A code disc has to run true on the tail of a motor shaft. Your part carries it, and also clamps the inner ring of the bearing there. Measure from the ring's rear face, along the axis.

- The shaft's tail is 5.99 across and 7 long, with an M3 thread in its end. The ring is 10.2 outside.
- From 2 to 4 you pass through a fixed hole of 9, entering from the rear.
- The disc is 0.2 thick with a bore of 7.7. Its front side lies at 11.4, and it is centred before its glue sets. Its tracks begin 5.65 from the axis and must stay uncovered.
- A fixed lamp lights the tracks from the front. It comes within 4.55 of the axis. Out to 5 from the axis it ends at 9.5; farther out its dome rises to 10.5.
- A fixed receiver starts at 12.1 and comes within 4.5 of the axis. A board with a 7.2 bore starts at 13.3.

During setting, a tool through that bore must turn the part and hold it while the screw is tightened. Top speed is 5000 rpm. The yearly number is 20,000.

The disc's error follows the runout of its seat, so bore and seat are turned in one chucking. Aluminium 6061-T6 cuts cleanly and is light.

The bore is 6.00, with 0.01 of play on the tail, so the hub still turns during setting. It is 7.5 deep against a tail of 7: the screw's pull goes into the bearing ring and not into the shaft's end. A 2 mm web carries the screw, whose head sinks into a recess of 5.8.

The nose is 8.2 and passes the 9 mm hole. Behind it a flange of 10 supports the disc, and a step of 7.6 leaves 0.1 in the disc's bore for centring. The step ends at 12.8, clear of the board.

A cross slot in its end, 1.5 wide and 0.9 deep, takes a hollow key. The screw's own key passes through the middle, so one hand holds the angle while the other tightens.

The part in CadQuery (millimetres):

```python
"""Encoder hub. From the face that clamps the rear bearing's inner ring."""

import cadquery as cq

SMALL_LEAD_IN = 0.3
CLEAR = {2: 2.3, 2.5: 2.8, 3: 3.3}
REAR_BEARING = (6, 19, 6, 10.2)  # 626, fixed: 34 N across and 65 N along, 36,000 h at 3000 rpm
HUB_SEAT_L = 7
HUB_D = 8.2
HUB_WEB = 2
HUB_FLANGE_D, HUB_FLANGE_T, HUB_L = 10, 1, 11.4
HUB_STEP_D, HUB_STEP_H, HUB_HEAD_D = 7.6, 1.4, 5.8
HUB_SLOT = (1.5, 0.9)  # width and depth: a hollow key of 7 turns and holds the hub there, while the screw's key passes through it
HUB_BORE_DEEP = HUB_SEAT_L + 0.5

bore, nose, flange, step, c = REAR_BEARING[0] / 2, HUB_D / 2, HUB_FLANGE_D / 2, HUB_STEP_D / 2, SMALL_LEAD_IN
seat, end = HUB_BORE_DEEP + HUB_WEB, HUB_L + HUB_STEP_H

hub = (
    cq.Workplane("XZ")
    .polyline([
        (bore + c, 0), (nose, 0), (nose, HUB_L - HUB_FLANGE_T), (flange, HUB_L - HUB_FLANGE_T),
        (flange, HUB_L), (step, HUB_L), (step, end), (HUB_HEAD_D / 2, end),
        (HUB_HEAD_D / 2, seat), (CLEAR[3] / 2, seat), (CLEAR[3] / 2, HUB_BORE_DEEP), (bore, HUB_BORE_DEEP), (bore, c),
    ])
    .close()
    .revolve(360, (0, 0), (0, 1))
)

slot_width, slot_depth = HUB_SLOT
slot = (
    cq.Workplane("XY", origin=(0, 0, end))
    .rect(HUB_FLANGE_D, slot_width)
    .extrude(-slot_depth)
)

result = hub.cut(slot)
```
